This plate hangs a springy landing leg and a steering servo's bracket from the outside of a drone's duct. Zero for x is the duct's flat seat, outward positive; zero for z is the duct's lower edge.

- Duct seat: 44.6 wide, up to z = 19.3, where the duct's skin slopes outward at 45°. M3 threads lie deep behind it at y = ±10, z = 11.
- Servo bracket: bears on the plane x = 0 below the duct, with M3 threads at y = ±10, z = -33.
- Leg: an upright 9 mm tube on the line x = 10.5, y = 0, running on up into the duct. It has one 2.4 mm cross hole at z = 11 and must not be drilled lower down, where it bends most.

A hard landing puts 3.6 N m into the leg at z = -33, pulling its lower part outward. Legs get replaced, so they must come off easily. Indoor use, 12 plates a year.

The leg may be drilled only at z = 11, so something else must hold it at the foot of the plate. With 44 mm between the two points, 3.6 N m becomes a pull of about 80 N. A cable tie of 180 N takes that and is quickly cut.

The tie runs through a curved tunnel behind the leg, 1.8 × 4.2 mm, with 1 mm of wall at the back. Its curve leads the tip out again, so a new tie can be threaded with the servo bracket in place. A shallow saddle, 1 mm deep, steadies the tube. The leg's screw goes into an M2 insert set from the back.

I print the plate flat in PETG, which is tough enough for landings. It is 7 mm thick: 80 N × 44 mm bends it at about 16 MPa across the duct screws. The head is 44 mm wide to fill the seat, the rest 38 mm, and the top is bevelled at 45° to tuck under the duct's skin.

The part in CadQuery (millimetres):

```python
"""Leg plate."""

import cadquery as cq

PLAY = 0.3  # round the tie in its tunnel
LEAD_IN = 0.5
M3_HOLE, M2_HOLE = 3.4, 2.4
M2_INSERT = 3
INSERT_L = 4
SCREW_Y = 10  # the M3 screws stand in pairs, this far to each side
COUNTERBORE = 6.6
STATION_SCREW = 11  # the screws through the plate to the threads deep behind the duct's seat
LEG_PLATE_X, LEG_PLATE_T = 167, 7
LEG_PLATE_W, LEG_PLATE_HEAD, LEG_PLATE_R = 38, 44, 7
LEG_PLATE_TOP, LEG_PLATE_BOTTOM = 19, -40
HANGER_SCREW = -33
LEG_SCREW, LEG_CLAMP = STATION_SCREW, HANGER_SCREW  # the leg is drilled only where it hardly bends; a tie holds it at the plate's foot
CLAMP_W = 3.6
CLAMP_T = 1.2
CLAMP_TURN = 3
CLAMP_SINK = 2.8
STATION_SINK = 1.6
LEG_D = 9
LEG_X = 177.5
SIDES = (-1, 1)


def rounded_plate(width, bottom, top, radius):
    """A plate on the YZ plane with its two lower corners rounded."""
    return (
        cq.Workplane("YZ")
        .center(0, (bottom + top) / 2)
        .rect(width, top - bottom)
        .extrude(LEG_PLATE_T)
        .edges("|X and <Z")
        .fillet(radius)
    )


def clamp_outline(grow=0):
    """The inside of the tie that runs round the leg and through its plate; the origin is the leg's axis."""
    half, back = LEG_D / 2 + grow, LEG_PLATE_X - LEG_X + CLAMP_SINK - grow
    turn = CLAMP_TURN + grow
    return (
        cq.Workplane("XY", origin=(LEG_X - LEG_PLATE_X, 0, LEG_CLAMP))
        .moveTo(0, half)
        .threePointArc((half, 0), (0, -half))
        .lineTo(back + turn, -half)
        .tangentArcPoint((back, -half + turn), relative=False)
        .lineTo(back, half - turn)
        .tangentArcPoint((back + turn, half), relative=False)
        .close()
    )


head = LEG_PLATE_HEAD / 2
tuck = LEG_PLATE_T - 1.5
top = LEG_PLATE_TOP + tuck
plate = rounded_plate(LEG_PLATE_W, LEG_PLATE_BOTTOM, top, LEG_PLATE_R).union(
    rounded_plate(LEG_PLATE_HEAD, 4, top, 2.5)
)

# the top tucks under the duct's skin
plate = plate.cut(
    cq.Workplane("XZ")
    .polyline([(0, LEG_PLATE_TOP), (tuck, top), (0, top)])
    .close()
    .extrude(head, both=True)
)

# saddle of the leg
leg_foot = (LEG_X - LEG_PLATE_X, 0, LEG_PLATE_BOTTOM)
plate = plate.cut(
    cq.Workplane("XY", origin=(LEG_X - LEG_PLATE_X, 0, 0))
    .circle(LEG_D / 2)
    .extrude(1.5 * LEG_PLATE_W, both=True)
)
# its lead-in
plate = plate.cut(
    cq.Workplane(obj=cq.Solid.makeCone(LEG_D / 2 + LEAD_IN, LEG_D / 2, 2 * LEAD_IN, pnt=cq.Vector(*leg_foot)))
)

plate = (
    plate.copyWorkplane(cq.Workplane("YZ", origin=(LEG_PLATE_T, 0, 0)))
    .pushPoints([(side * SCREW_Y, STATION_SCREW) for side in SIDES])
    .cboreHole(M3_HOLE, COUNTERBORE, STATION_SINK)
    .pushPoints([(side * SCREW_Y, HANGER_SCREW) for side in SIDES])
    .hole(M3_HOLE)
    .pushPoints([(0, LEG_SCREW)])
    .hole(M2_HOLE)
)
plate = plate.cut(
    cq.Workplane("YZ").center(0, LEG_SCREW).circle(M2_INSERT / 2).extrude(INSERT_L)
)

# the tie's way: a curved tunnel behind the saddle, which leads its tip out again
tunnel = (
    clamp_outline(CLAMP_T + 2 * PLAY)
    .extrude(CLAMP_W / 2 + PLAY, both=True)
    .cut(clamp_outline().extrude(CLAMP_W / 2 + PLAY, both=True))
)
plate = plate.cut(tunnel)

result = plate
```
